Near the floor of a rolling ladder, a length of angle iron ties the front frame to each rear leg, and a small piece on the leg has to receive its end. The leg is a 25.4 mm square steel tube with its inner face free, and the tie arrives from the front within a degree of square to it, 54 mm above the centre of a 22 mm axle sleeve; it is held by one M8 bolt, runs 15 mm past that bolt, and must stay 10 mm clear of the leg. When a wheel meets a door strip the tie pushes or pulls with about 300 N, and 2,000 of these pieces are needed a year.

The force runs along the tie, so a flat plate lying against the tie takes it with little bending. I use 3.04 mm S235, laser cut, 59 x 32 mm with 3 mm corners. At 300 N the bolt presses on the hole with only 300 / (8 x 3.04) = 12 MPa.

The hole's place follows from the gap. Half the leg, 10 mm of air and the tie's 15 mm end add up to 38 mm from the leg's centre line. The 9 mm hole has 13 mm from its centre to the plate's end.

On the leg the plate laps 20.7 mm and stops 4.7 mm short of the rear edge, which leaves a ledge for a fillet weld.

The model, in CadQuery:

```python
"""Base lug. Seen from the side, the origin is on the centre line of the rear leg, 54 mm above the centre of the axle sleeve.

-X points to the front, +Y up the leg; z = 0 is the middle of the plate's thickness.
"""

import cadquery as cq

PLATE = 3.04
CORNER_R = 3
M8_HOLE = 9
LUG_REACH = 38
LUG_LAP = 8
LUG_H = 32
EYE_R = 13  # metal round a bolt hole

LUG_L = LUG_LAP + LUG_REACH + EYE_R

result = (
    cq.Workplane("XY")
    .center(LUG_LAP - LUG_L / 2, 0)
    .rect(LUG_L, LUG_H)
    .extrude(PLATE / 2, both=True)
    .edges("|Z")
    .fillet(CORNER_R)
    .cut(
        cq.Workplane("XY")
        .center(-LUG_REACH, 0)
        .circle(M8_HOLE / 2)
        .extrude(PLATE, both=True)
    )
)
```
